Two identical spacers hold the plates of a small gauge movement apart and parallel.

- Clear distance between plates: 8 mm. Each plate is 1 mm thick with a 2.6 mm hole.
- The joint is permanent and must not loosen in vibration.
- Round one spacer goes a hairspring's hook, 4.1 mm inside, which is soldered on. Against the other, a brass lever comes to rest during assembly.
- In a pressure surge the front plate may push one spacer sideways with about 15 N.
- No more than 0.5 mm may project beyond the plates.
- 100,000 a year.

At 100,000 a year, cold heading from 4 mm brass wire beats turning, since only the ends need reducing and no metal is cut away. C260 takes both the heading and the later staking.

The body stays 4 mm in diameter, which leaves the hairspring's hook a 0.05 mm solder gap all round. Its 8 mm length alone sets the plate distance. Each end is extruded to a 2.5 mm tenon, leaving a 0.75 mm shoulder for the plate to sit square on. The tenon's end is staked to a 3.3 mm lip, 0.4 mm thick, within the room allowed.

The tenon is the weak section. If one column took the surge alone, 15 N at 8.5 mm would give 15 × 8.5 / 1.53 = 83 MPa, which the brass carries.

The model, in FreeCAD:

```python
"""Column."""

import FreeCAD as App
import Part
from FreeCAD import Vector

PLATE_T = 1
PLATE_GAP = 8
COLUMN_D = 4
TENON_D = 2.5
STAKE_LIP, STAKE_T, BREAK = 0.8, 0.4, 0.2
STAKED_TENON = (TENON_D + STAKE_LIP, STAKE_T)
COLUMN_STEPS = -PLATE_T - STAKE_T, [STAKED_TENON, (TENON_D, PLATE_T), (COLUMN_D, PLATE_GAP), (TENON_D, PLATE_T), STAKED_TENON]


def stepped(z, steps):
    """A round piece along z."""
    pieces = []
    for d, length in steps:
        pieces.append(Part.makeCylinder(d / 2, length, Vector(0, 0, z)))
        z += length
    return pieces[0].multiFuse(pieces[1:]).removeSplitter()


def end_edges(part):
    edges = sorted(part.Edges, key=lambda e: e.CenterOfMass.z)
    return [edges[0], edges[-1]]


steps = COLUMN_STEPS

part = stepped(*steps)
result = part.makeFillet(BREAK, end_edges(part))
Part.show(result)
```
